In a circuit breaker's linkage, each of three bell cranks turns on a pin between two plates. A fourth, identical pin anchors a spring.

- Plates: 4 mm thick, outer faces 44 mm apart, holes reamed to 12 mm.
- Crank: a bronze hub 35 mm long between the plates, bore 12 mm, swinging about 25°.
- Crank load: 2,000 N down and 800 N sideways together.
- Spring load on the fourth pin: 720 N at mid-length.
- Fitted from one side in a crowded box, and removable there.
- 10,000 operations, greased at service.
- Needed: 2,400 a year.

The two crank loads add up to 2,154 N. Spread over the hub, they bend the pin with 1,077 N × 11.25 mm, which is 72 MPa in a 12 mm pin. The spring's 720 N at mid-length gives 43 MPa. Strength is ample, so wear decides.

I therefore turn the pin from 42CrMo4, harden it and grind the shank to 11.95 mm. A hard, smooth pin suits the bronze, and the pressure there is only 2,154 / (12 × 35) = 5 MPa.

A Ø16 head, 2.5 mm thick, stops it on one plate. On the far side a Ø9 groove takes a push-on clip, 0.3 mm clear of the 44 mm grip, so the pin goes in from one side and comes out again. A small undercut below the head lets the grinding wheel run out, and the head then seats flat.

The model, in CadQuery:

```python
"""Pivot pin."""

import cadquery as cq

RUN = 0.05  # comes off a shaft that turns in a reamed hole
END_PLAY = 0.3
PIN_TIP = 3.5
UNDERCUT_R = 0.5
E_CLIP = {10: (8, 16, 1), 12: (9, 18.5, 1.1), 14: (12, 23, 1.3), 16: (12, 23, 1.3)}  # by shaft: groove, outside, thickness
PIVOT_D = 12
BAR_IN = 18
BAR_T = 4
BAR_OUT = BAR_IN + BAR_T

diameter = PIVOT_D
grip = 2 * BAR_OUT
edge = 0.5

radius = (diameter - RUN) / 2
head_radius = (diameter + 4) / 2
head_height = 2.5

groove, _, thickness = E_CLIP[diameter]
face = -grip - END_PLAY
groove_end = face - (thickness + 0.05)
tip = face - PIN_TIP

# Half section, from the tip up to the head
result = (
    cq.Workplane("XZ")
    .moveTo(0, tip)
    .lineTo(radius - edge, tip)
    .lineTo(radius, tip + edge)
    # Clip groove
    .lineTo(radius, groove_end)
    .lineTo(groove / 2, groove_end)
    .lineTo(groove / 2, face)
    .lineTo(radius, face)
    # Undercut below the head
    .lineTo(radius, -2 * UNDERCUT_R)
    .threePointArc((radius - UNDERCUT_R, -UNDERCUT_R), (radius, 0))
    # Head
    .lineTo(head_radius - edge, 0)
    .lineTo(head_radius, edge)
    .lineTo(head_radius, head_height - edge)
    .lineTo(head_radius - edge, head_height)
    .lineTo(0, head_height)
    .close()
    .revolve(360, (0, 0), (0, 1))
)
```
